A telegraph relay's magnet has two of these, side by side and joined by a yoke at the rear. Each carries flux through its coil to a flat steel armature. Datum: the face towards the armature.
- Coil: 97 ampere-turns. Two end discs, bored 11.1 mm, slide on from the rear, and the winding is wound on the core between them. The stack is 49.4 mm long. Something must back the front disc.
- Yoke: 4.76 mm thick, its front face 53.5 mm from the datum, with a 5.5 mm hole. An M5 cap nut with 7 mm of thread clamps it.
- The armature stops about 0.3 mm away. It must drop off when the current ends, with only a weak spring to pull it away.
- Pull on the face: under 10 N.
- Special alloys are too dear; heat treatment can be sent out.
- 2,000 a year.

The core has to pass flux easily and then lose it. Mild steel S235 does both if it is annealed after the last cut, and it costs less than a relay alloy. It is turned and threaded on a centre, faced at the pole in a second set-up, sent out for the anneal, then blacked.

The shank is 11 mm in diameter, a slip fit in the discs. The first 4 mm is a 12.5 mm pole. Its collar backs the front disc, and its wider face gives more area for pull. From the collar to the yoke is 49.5 mm, which leaves 0.1 mm over the stack.

A 10 mm M5 stud passes the yoke and stands 5.2 mm beyond it, short of the cap nut's 7 mm. The shank's shoulder seats on the yoke around the 5.5 mm hole, so the joint closes iron to iron. The hole's play lets the pole be squared before the nut is tightened.

CAD program (CadQuery, mm):

```python
"""Core."""

import cadquery as cq

EDGE, SCREW_END = 0.3, 0.5                          # chamfers of turned pieces
POLE_D, POLE_L = 12.5, 4
CORE_D, CORE_L, STUD_THREAD, STUD_L = 11, 53.5, 5, 10

core = (
    cq.Workplane("XY")
    .circle(POLE_D / 2)
    .extrude(POLE_L)
    .faces(">Z")
    .workplane()
    .circle(CORE_D / 2)
    .extrude(CORE_L - POLE_L)
    .faces("<Z or >Z")
    .edges()
    .chamfer(EDGE)
    .faces(">Z")
    .workplane()
    .circle(STUD_THREAD / 2)
    .extrude(STUD_L)
    .faces(">Z")
    .edges()
    .chamfer(SCREW_END)
)

result = core
```
